- Carries the lower idler sprocket of a lift chain, and lets the chain be tightened.
- Datum: the sprocket's middle plane. The sprocket's bearing has a 16 bore and an inner ring 18 long, centred on the plane.
- Two M8 screws come up from below, 24 to either side, and pull the axle down. Compression springs of 13 outside diameter push it up round the same screws.
- On one side a loose sleeve, 16.2 bore and 26 long, fills the space from the ring outward; the screw there passes through it.
- If the carriage jams on its way down, both chain runs pull upward with 1,300 N each.
- Room: 90 across, inside a dusty mast that is seldom opened. 300 a year.

In a jam the axle is a short beam: 2,600 N upward in the middle, held by screws at ±24. With the load spread over the 18 ring, the moment is 1,300 x (24 - 4.5) = 25 N m. On a 15.96 diameter that is 64 MPa, comfortable for C45. The diameter is simply what the bearing asks for, with a sliding fit.

The axle is turned to 70 long. From 9 outward on one side it is 19 in diameter, and that step locates the ring. The other side stays at 15.96, so ring and sleeve slide on from one end. The tightening screw then pins the sleeve, and no clip or nut is needed inside the mast.

Both M8 threads go right across the axle, about two diameters deep, so the screws can draw it down over a long adjustment. Chamfers of 1 at both ends help assembly. It is oiled, not plated, which keeps the fit.

CAD program (FreeCAD, mm):

```python
"""Foot axle."""

import FreeCAD as App
import Part
from FreeCAD import Vector

tension_y = 24
X, Z = Vector(1, 0, 0), Vector(0, 0, 1)
both = (-1, 1)


def bores(d, points, way, depth):
    return [Part.makeCylinder(d / 2, depth, point, way) for point in points]


shank = Part.makeCylinder(15.96 / 2, 44, Vector(0, 0, -35), Z)
head = Part.makeCylinder(19 / 2, 26, Vector(0, 0, 9), Z)
p = shank.fuse(head).removeSplitter()

end_rims = [e for e in p.Edges if abs(abs(e.CenterOfMass.z) - 35) < 1e-4]
p = p.makeChamfer(1, end_rims)

p = p.cut(bores(8, [Vector(-10, 0, s * tension_y) for s in both], X, 20))

result = p
Part.show(result)
```
